- Job: structural shell of an above-elbow prosthesis, joining the wearer's inner socket to the elbow.
- Datum: elbow axis; z up the arm, x outward, y to the back.
- Elbow turntable: 70 mm plate, top at z 48, central boss 30 x 4 mm, four M4 threads on a 48 mm circle. Flanged bushes (8 mm body, 14 mm flange) take the screws' clamping.
- Inner socket: domed closed end from z 96, about 66 mm across at z 124, and 86 x 93 mm at z 253. Its brim lies at about z 261 outside, 258 in the armpit and 297 before and behind it; stay below it.
- Two M4 sleeve nuts, 5 mm barrels, come square out of its skin at z 279 (x -24.5, y -42) and z 229 (x 33.5, y -14.8).
- Valve grip, 24 mm across, at z 114, 32 mm from the axis, on the body side 25° toward the back, dipping 22°.
- Two electrodes, 18 mm wide and 27 mm long, sit in the inner socket at z 152, before and behind, and their corners stand out to 46 mm from the axis. Their cables come up through the turntable's boss and coil between floor and z 76.
- Loads: 500 N up the arm, 56 N hanging, 50 N m from the elbow.
- 600 a year, each to one wearer's measurements; worn against clothing.

No two are alike, so a mould or a hand lay-up would be paid for once per wearer. Powder-printed PA12, painted, needs no tool and lets the inner supports grow in one piece with the shell.

The wall is 2.5 mm. Four ribs, 3 mm thick, run from z 76 to 238 and bed the inner socket; below it they cross and carry a 32 mm cup. The cup takes the 500 N at 500 / 804 mm² = 0.6 MPa, so the two rim fastenings carry only what hangs. The ribs stand at 30° and 120° and opposite, clear of valve, electrodes and fastenings.

Only the cup is drawn close to the inner socket, 0.04 mm off it. The ribs and the bosses behind the rim screws stand 0.5 mm off it, because a print and its paint stray by some 0.3 mm. The socket tapers by about 1 in 10, so with ribs as close as the cup it could jam 2 to 3 mm above the cup, with its nuts off their holes. At fitting, the ribs and these bosses are lined with tape until they touch the socket as it rests in the cup.

The floor is 6 mm thick. With the elbow prying about the plate's edge, 50 N m pulls about 490 N on one bush, or 5 MPa under its flange. Conical bosses and their tape fill the gap behind the two rim screws, and a 32 mm opening leaves 4 mm round the valve's grip. The rim and this opening are rounded to 1 mm inside and out, as square edges would chafe clothing and the skin by the armpit.

CAD program (FreeCAD, mm):

```python
"""Outer socket."""

import math
import FreeCAD as App
import Part
from FreeCAD import Vector

Z = Vector(0, 0, 1)
DRAFT = 1.5
ELBOW_TOP = 48
ELBOW_SCREWS = [(24 * x, 24 * y) for x, y in ((1, 0), (0, 1), (-1, 0), (0, -1))]
SOCKET_FLOOR = 6
FLOOR_BUSH = 8
SHELL = 2.5
SOCKET_ROWS = [(ELBOW_TOP, -35, 35, -35, 35, 2), (86, -40, 39.5, -40, 40, 2), (121, -45.5, 45.5, -45.5, 45.5, 2), (160, -50, 50, -49.5, 49.5, 2), (195, -51, 50, -50, 50, 2),
               (225, -51.5, 46, -50, 50, 2), (253, -52, 40.5, -50, 50, 2), (300, -52.5, 39.5, -50, 50, 2)]
SOCKET_RIM = [(60, 236), (26, 256, 60), (-18, 296, 14), (-31, 291, 4), (-38, 256, 20), (-62, 246)]  # low on the outside, wings before and behind the armpit
LINER_ROWS = [(96, -30, 30, -31, 31, 2), (180, -41, 35, -39.5, 39.5, 2), (225, -46.5, 36, -45, 45, 2),
              (253, -48.6, 37, -46.6, 46.6, 2), (312, -49.5, 35.8, -46.8, 46.8, 2)]
LINER_DOME = 28
CRADLE_Z, CRADLE_RIB, CRADLE_CUP = (76, 238), 3, (32, 93)  # the inner socket is bedded on four ribs, and its end in a cup of this diameter, from this z: 500 N put 0.6 MPa on it
CRADLE_BEARINGS = (30, 120)  # of its two pairs of ribs, which pass between valve, electrodes and rim screws
BED_GAP = 0.5  # ribs and rim bosses stand so far off the inner socket, for print and paint; tape fills it at fitting
EDGE_R = 1  # of the rim and the valve opening, which touch clothing and skin
RIM_SCREWS, RIM_GRIPS = [(-116, 279), (-19, 229)], (2.8, 8.8)  # angle on the inner socket's ellipse, and z; from the inner socket's skin to the head
POST_D = 5
VALVE_AT = (-32.3, 0, 114)
VALVE_DIP = 22
VALVE_KNOB = (24, 21)
VALVE_BACK = 25  # degrees round toward the triceps, so that the forearm passes it when fully bent and turned in


def plus(a, b, times=1):
    return tuple(u + times * v for u, v in zip(a, b))


def index_at(places, place):
    """The index of the last of these rising places that is not beyond the given one."""
    return sum(p <= place for p in places) - 1


def running(lengths):
    """The running total of these lengths, from 0."""
    run = [0]
    for length in lengths:
        run.append(run[-1] + length)
    return run


def outline(*corners):
    """A face in the xz plane with these corners, (x, z) or (x, z, radius)."""
    points, runs = [Vector(c[0], 0, c[1]) for c in corners], []
    for k, corner in enumerate(corners):
        p, radius = points[k], corner[2] if len(corner) > 2 else 0
        if not radius:
            runs.append((p,))
            continue
        a, b = (points[k - 1] - p).normalize(), (points[(k + 1) % len(points)] - p).normalize()
        half = a.getAngle(b) / 2
        runs.append((p + a * (radius / math.tan(half)), p + (a + b).normalize() * (radius / math.sin(half) - radius), p + b * (radius / math.tan(half))))
    edges = []
    for run, after in zip(runs, runs[1:] + runs[:1]):
        if len(run) == 3:
            edges.append(Part.Arc(*run).toShape())
        if (after[0] - run[-1]).Length > 1e-6:
            edges.append(Part.makeLine(run[-1], after[0]))
    return Part.Face(Part.Wire(edges))


def between(rows, places, place):
    """The row at a place, on curves that pass through the given rows and never overshoot them."""
    rates = [[(v - u) / (q - p) for u, v in zip(a, b)] for a, b, p, q in zip(rows, rows[1:], places, places[1:])]
    slopes = [rates[0], *([2 * p * q / (p + q) if p * q > 0 else 0 for p, q in zip(a, b)] for a, b in zip(rates, rates[1:])), rates[-1]]
    k = min(max(index_at(places, place), 0), len(rows) - 2)
    h = places[k + 1] - places[k]
    t = (place - places[k]) / h
    return [(1 + 2 * t) * (1 - t) ** 2 * a + t * (1 - t) ** 2 * h * p + t * t * (3 - 2 * t) * b + t * t * (t - 1) * h * q for a, b, p, q in zip(rows[k], rows[k + 1], slopes[k], slopes[k + 1])]


def row_at(rows, z):
    return between(rows, [r[0] for r in rows], z)


def arch(x0, x1, height, full, count):
    """Points (x, height) at even steps along a full arch, whose sides lean in by the draft."""
    rise = [(t, abs(math.sin(t)) ** (2 / full)) for t in (k * math.pi / 600 for k in range(601))]
    fine = [((x0 + x1) / 2 + ((x1 - x0) / 2 - abs(height) * r * math.tan(math.radians(DRAFT))) * math.copysign(abs(math.cos(t)) ** (2 / full), math.cos(t)), height * r) for t, r in rise]
    run = running(map(math.dist, fine, fine[1:]))
    points = [(x1, 0)]
    for k in range(1, count):
        s = run[-1] * k / count
        i = index_at(run, s)
        points.append(plus(fine[i], plus(fine[i + 1], fine[i], -1), (s - run[i]) / (run[i + 1] - run[i])))
    return points + [(x0, 0)]


def curve(points, z, y=0):
    """A smooth edge through an arch's points, standing on y."""
    step, lean = math.dist(points[0], points[1]), math.tan(math.radians(DRAFT))
    ways = [Vector(-lean, way * math.copysign(1, points[1][1]), 0) * step for way in (1, -1)]
    points = [Vector(x, y + h, z) for x, h in points]
    # a cubic spline with one knot at each point; the end tangents fix the second pole from each end
    first, last = points[0] + ways[0] * (1 / 3), points[-1] - ways[1] * (1 / 3)
    inner = [p * 6 for p in points[1:-1]]
    inner[0] = inner[0] - first * 1.5
    inner[-1] = inner[-1] - last * 1.5
    pivots = [3.5] + [4.0] * (len(inner) - 2) + [3.5]
    for k in range(1, len(inner)):
        inner[k] = inner[k] - inner[k - 1] * (1 / pivots[k - 1])
        pivots[k] -= 1 / pivots[k - 1]
    inner[-1] = inner[-1] * (1 / pivots[-1])
    for k in range(len(inner) - 2, -1, -1):
        inner[k] = (inner[k] - inner[k + 1]) * (1 / pivots[k])
    spline = Part.BSplineCurve()
    spline.buildFromPolesMultsKnots([points[0], first, *inner, last, points[-1]], [4] + [1] * len(inner) + [4],
                                    [float(k) for k in range(len(points))], False, 3)
    return spline.toShape()


def section(row):
    z, x0, x1, y0, y1, n = row
    y = (y0 + y1) / 2
    return Part.Wire([curve(arch(x0, x1, edge - y, n, 12), z, y) for edge in (y0, y1)])


def limb(rows, wall=0, domes=(0, 0), steps=14):
    """A smooth solid along z through rows, less a wall all round. domes: the depths over which its ends close."""
    rows = [(z, x0 + wall, x1 - wall, y0 + wall, y1 - wall, n) for z, x0, x1, y0, y1, n in rows]
    for way, depth in zip((1, -1), domes):
        (end, *size), *rest = rows[::way]
        cap = [] if depth else [(end - way * bool(wall), *size)]
        for f in (0.12, 0.25, 0.4, 0.55, 0.7, 0.82, 0.92, 0.98, 1) if depth else ():
            z, x0, x1, y0, y1, n = row_at(rows, end + way * (wall + (depth - wall) * (1 - math.sqrt(1 - f * f))))
            x, y = (x0 + x1) / 2, (y0 + y1) / 2
            cap.append((z, x + (x0 - x) * f, x + (x1 - x) * f, y + (y0 - y) * f, y + (y1 - y) * f, n))
        rows = [*cap, *rest][::way]
    run = running(math.hypot(b[0] - a[0], max(abs(v - u) for u, v in zip(a[1:5], b[1:5]))) for a, b in zip(rows, rows[1:]))
    return Part.makeLoft([section(between(rows, run, run[-1] * k / steps)) for k in range(steps + 1)], True, False, False, 8)


def bored(at, way, d, depth, mouth=0):
    """What this hole takes away: lead-in and bore."""
    if not mouth:
        return Part.makeCylinder(d / 2, depth, at, way)
    lead = (mouth - d) / 2
    return Part.makeCone(mouth / 2, d / 2, lead, at, way).fuse(Part.makeCylinder(d / 2, depth - lead, at + way * lead, way))


def on_liner(bearing, z):
    _, x0, x1, _, half, _ = row_at(LINER_ROWS, z)
    y = math.sin(math.radians(bearing)) * half
    return Vector((x0 + x1) / 2 + math.cos(math.radians(bearing)) * ((x1 - x0) / 2 - abs(y) * math.tan(math.radians(DRAFT))), y, z)


def liner_seat(bearing, z):
    """A point on the outside of the inner socket, and the way it faces."""
    way = (on_liner(bearing + 1, z) - on_liner(bearing - 1, z)).cross(on_liner(bearing, z + 1) - on_liner(bearing, z - 1))
    return on_liner(bearing, z), way.normalize()


LINER_SEATS = [liner_seat(*screw) for screw in RIM_SCREWS]
VALVE_TURN = App.Rotation(Z, -VALVE_BACK)
VALVE_WAY = VALVE_TURN.multVec(Vector(-math.cos(math.radians(VALVE_DIP)), 0, -math.sin(math.radians(VALVE_DIP))))


def below(rim):
    face = outline((rim[-1][0], 0), (rim[0][0], 0), *rim)
    return face.translated(Vector(0, -60, 0)).extrude(Vector(0, 120, 0))


def liner_skin(wall=0):
    return limb(LINER_ROWS, wall, domes=(LINER_DOME, 0), steps=36)


ribs = [Part.makeBox(120, CRADLE_RIB, CRADLE_Z[1] - CRADLE_Z[0], Vector(-60, -CRADLE_RIB / 2, CRADLE_Z[0])).rotated(Vector(), Z, a) for a in CRADLE_BEARINGS]
cradle = ribs[0].fuse(ribs[1]).removeSplitter()
cradle = cradle.cut(liner_skin(-BED_GAP))
cradle = cradle.fuse(Part.makeCylinder(CRADLE_CUP[0] / 2, 20, Vector(0, 0, CRADLE_CUP[1])))
cradle = cradle.cut(liner_skin(-0.04))  # the cup alone fits closely
cradle = cradle.common(limb(SOCKET_ROWS, SHELL / 2)).removeSplitter()  # the ribs are rooted halfway into the wall

socket = limb(SOCKET_ROWS).common(below(SOCKET_RIM))
socket = socket.cut(limb(SOCKET_ROWS, SHELL).cut(Part.makeCylinder(45, ELBOW_TOP + SOCKET_FLOOR)))
socket = socket.cut(Part.makeCylinder(VALVE_KNOB[0] / 2 + 4, 25, VALVE_TURN.multVec(Vector(*VALVE_AT)), VALVE_WAY))
skins = [f for f in socket.Faces if isinstance(f.Surface, Part.BSplineSurface)]
cuts = [f for f in socket.Faces if not isinstance(f.Surface, Part.BSplineSurface)
        and CRADLE_Z[0] <= f.CenterOfMass.z <= SOCKET_ROWS[-1][0]]  # rim and valve opening, without the floor
skin_edges = [e for f in skins for e in f.Edges]
edges = [e for f in cuts for e in f.Edges if any(e.isSame(s) for s in skin_edges)]
socket = socket.makeFillet(EDGE_R, sorted(edges, key=lambda e: e.CenterOfMass.y))
socket = socket.fuse(cradle)
socket = socket.cut(bored(Vector(0, 0, ELBOW_TOP), Z, 30.4, SOCKET_FLOOR, mouth=32))
for x, y in ELBOW_SCREWS:
    socket = socket.cut(bored(Vector(x, y, ELBOW_TOP + SOCKET_FLOOR), -Z, FLOOR_BUSH + 0.2, SOCKET_FLOOR, mouth=FLOOR_BUSH + 0.8))
for (at, way), grip in zip(LINER_SEATS, RIM_GRIPS):
    seat = at + way * grip
    socket = socket.fuse(Part.makeCone(5.5, 4, grip - BED_GAP, at + way * BED_GAP, way))
    socket = socket.cut(bored(seat, -way, POST_D + 0.2, 12))
    socket = socket.cut(bored(seat, way, 8.4, 4))

result = socket.removeSplitter()
Part.show(result)
```
